The lower skin of a drone's centre wing is 1.4 mm ASA sheet and carries up to 6 MPa along the span. It needs a stiffening line so that it doesn't buckle between its other supports, 50 mm ahead and 50 mm behind.

Spanwise distances run outboard from the middle of the inner rib, heights down from the wing's parting plane.

- Two ribs, 3 mm thick, stand at 0 and 130 mm. Each may lose up to 3.1 mm of its lower edge to a notch.
- The skin's inside lies 14.5 mm down at 0, 13.0 at 35, 11.8 at 110 and 11.6 at 130.
- A frame for another unit starts at 132 mm.
- Wiring hangs down to 2 mm above the parting plane.
- The piece is bonded in and can't be reached later. Sun heats the skin.
- 400 a year; port and starboard should share one piece.

What the skin needs is a straight edge glued to it, stiff in the direction in which it would bulge. A strip standing on edge does that with the least weight: 3 mm plywood, 6 mm deep, has 8 times the stiffness of the same strip at half that depth. Its top stays at least 7 mm below the wiring.

The lower edge follows the skin's curve with 0.12 mm left for glue at its aft corner. The edge is cut square and the skin falls forward by about 1 in 20, so the gap opens to as much as 0.28 mm at the front corner; thickened epoxy fills that wedge. A laser cuts that curve as easily as a straight line, and a flat piece can be turned over for the other wing.

At each end, where it crosses a rib, I remove the upper half of the strip over 3.1 mm, and the rib gives up its lower 3 mm. The two halves interlock, so the strip locates itself while the glue sets. It ends flush with the ribs' outer faces, 133 mm long, just short of the neighbouring frame.

The part in CadQuery (millimetres):

```python
"""Lower stringer b.

In the finished solid, x runs outboard from the aircraft's middle, so the inner rib's middle is at x = 210; y runs up from the parting plane, and z is the strip's thickness.
The variables x and y below are the aircraft's instead: x runs forward and y outboard.
"""

import functools
import math
import cadquery as cq

BODY = (
    (0, 692, -500, 86, 210, 0.62, 0.40, 124, 370, 0.58, 0.58),
    (18, 683, -494, 86, 208, 0.62, 0.40, 122, 365, 0.58, 0.58),
    (45, 660, -440, 85, 200, 0.62, 0.44, 116, 345, 0.58, 0.58),
    (72, 630, -368, 82, 180, 0.62, 0.54, 105, 310, 0.58, 0.60),
    (100, 582, -312, 77, 145, 0.62, 0.66, 85, 265, 0.60, 0.68),
    (130, 504, -276, 66, 110, 0.64, 0.78, 54, 210, 0.62, 0.80),
    (160, 390, -254, 53, 74, 0.64, 0.90, 31, 150, 0.60, 0.92),
    (195, 285, -239, 45, 46, 0.60, 1.00, 20, 98, 0.54, 1.04),
    (245, 216, -229, 41, 26, 0.54, 1.12, 16, 60, 0.48, 1.18),
    (320, 163, -223, 38, 12, 0.50, 1.22, 14, 36, 0.46, 1.30),
    (420, 133, -224, 37, 4, 0.50, 1.28, 13, 24, 0.45, 1.38),
    (560, 111, -231, 36, -2, 0.50, 1.30, 13, 15, 0.45, 1.40),
    (720, 90, -235, 34, -18, 0.50, 1.30, 12.2, -2, 0.45, 1.40),
    (950, 57, -241, 31, -42, 0.50, 1.30, 11, -28, 0.45, 1.40),
    (1170, 19, -246, 27, -69, 0.50, 1.30, 9.6, -57, 0.45, 1.40),
    (1350, -21, -250, 23, -97, 0.50, 1.30, 8.2, -86, 0.45, 1.40),
    (1500, -72, -254, 17, -132, 0.50, 1.30, 6.2, -123, 0.45, 1.40),
    (1585, -128, -256, 11, -170, 0.50, 1.30, 4.2, -164, 0.45, 1.40),
    (1628, -184, -258, 5, -208, 0.50, 1.30, 2.4, -205, 0.45, 1.40),
    (1646, -236, -259, 1, -244, 0.50, 1.30, 1, -243, 0.45, 1.40),
)
WING = tuple((-row[0], *row[1:]) for row in BODY[:0:-1]) + BODY
NOSE_FULL, TAIL_FULL = 2.3, 1.9  # fullness ahead of and behind the crest
SINK = 0.5
BLUNT = 0.3
GLUE = 0.12
FIT = 0.1
PLY = 3
FRONT_BULKHEAD_X = 48.5
REAR_BULKHEAD_X = -151.5
CENTRE_RIBS_Y = (106, 210, 340)
BOOM_RIB_Y = 502.5
STRINGER_PITCH, STRINGER_DEPTH = {1: 40, -1: 50}, {1: 8, -1: 6}  # under the upper skin, and on the lower
ESC_COVER = (84, 146)
ESC_AT = (-85, 421)


def between(rows, at):
    """The row at `at`, on curves through the given rows that never overshoot them."""
    k = min(max(sum(row[0] <= at for row in rows) - 1, 0), len(rows) - 2)

    def rate(i):
        return [(b - a) / (rows[i + 1][0] - rows[i][0]) for a, b in zip(rows[i], rows[i + 1])]

    def slope(i):
        if i in (0, len(rows) - 1):
            return rate(min(i, len(rows) - 2))
        return [2 * p * q / (p + q) if p * q > 0 else 0 for p, q in zip(rate(i - 1), rate(i))]

    h = rows[k + 1][0] - rows[k][0]
    t = (at - rows[k][0]) / h
    return [(1 + 2 * t) * (1 - t) ** 2 * a + t * (1 - t) ** 2 * h * p + t * t * (3 - 2 * t) * b + t * t * (t - 1) * h * q
            for a, b, p, q in zip(rows[k], rows[k + 1], slope(k), slope(k + 1))]


station = functools.cache(between)


def height(x, y, side=1, lines=WING):
    """How far the upper (1) or lower (-1) mould stands from the parting."""
    row = station(lines, y)
    (le, te), (top, crest, nose, tail) = row[1:3], row[3:7] if side > 0 else row[7:11]
    if x > crest:
        return (top + SINK) * max(1 - ((x - crest) / (le - crest)) ** NOSE_FULL, 0) ** nose - SINK
    return (top - BLUNT) * max(1 - ((crest - x) / (crest - te)) ** TAIL_FULL, 0) ** tail + BLUNT


def level(x, y, off, side=1, lines=WING):
    """The same for a surface that lies `off` outside the mould."""
    dx = height(x + 0.5, y, side, lines) - height(x - 0.5, y, side, lines)
    dy = height(x, y + 0.5, side, lines) - height(x, y - 0.5, side, lines)
    return height(x, y, side, lines) + off * math.hypot(1, dx, dy)


def stringers_x(side):
    """Between the two main bulkheads."""
    pitch = STRINGER_PITCH[side]
    return [REAR_BULKHEAD_X + pitch * k for k in range(1, round((FRONT_BULKHEAD_X - REAR_BULKHEAD_X) / pitch))]


def stringer_ribs(x, side):
    """The y of the ribs that a stringer crosses. Beyond the centre rib, the controllers' frame takes over from the two aft ones below."""
    framed = side < 0 and abs(x - ESC_AT[0]) < ESC_COVER[0] / 2
    return (*CENTRE_RIBS_Y[1:], BOOM_RIB_Y)[:2 if framed else 3]


def stringer_z(x, y, side, share=0.0):
    """A stringer's edge on the skin, or the place a share of its depth from there."""
    return side * (min(level(x + v, y, -GLUE, side) for v in (-PLY / 2, PLY / 2)) - share * STRINGER_DEPTH[side])


def half_lap(u, z, toward):
    """The notch for a crossing plate, to be cut from the strip."""
    return (
        cq.Workplane("XY")
        .box(PLY + 2 * FIT, 20 + FIT / 2, 2 * PLY)
        .translate((u, z + toward * (20 - FIT / 2) / 2, 0))
    )


side = -1
k = 1

x = stringers_x(side)[k]
crossed = stringer_ribs(x, side)
start, end = crossed[0] - PLY / 2, crossed[-1] + PLY / 2
ys = [start + (end - start) * n / 16 for n in range(17)]
outer, inner = ([(y, stringer_z(x, y, side, share)) for y in ys] for share in (0, 1))

result = (
    cq.Workplane("XY")
    .moveTo(*outer[0])
    .spline(outer[1:], includeCurrent=True)
    .lineTo(*inner[-1])
    .spline(inner[-2::-1], includeCurrent=True)
    .close()
    .extrude(PLY / 2, both=True)
)
for y in crossed:
    result = result.cut(half_lap(y, stringer_z(x, y, side, 0.5), -side))
```
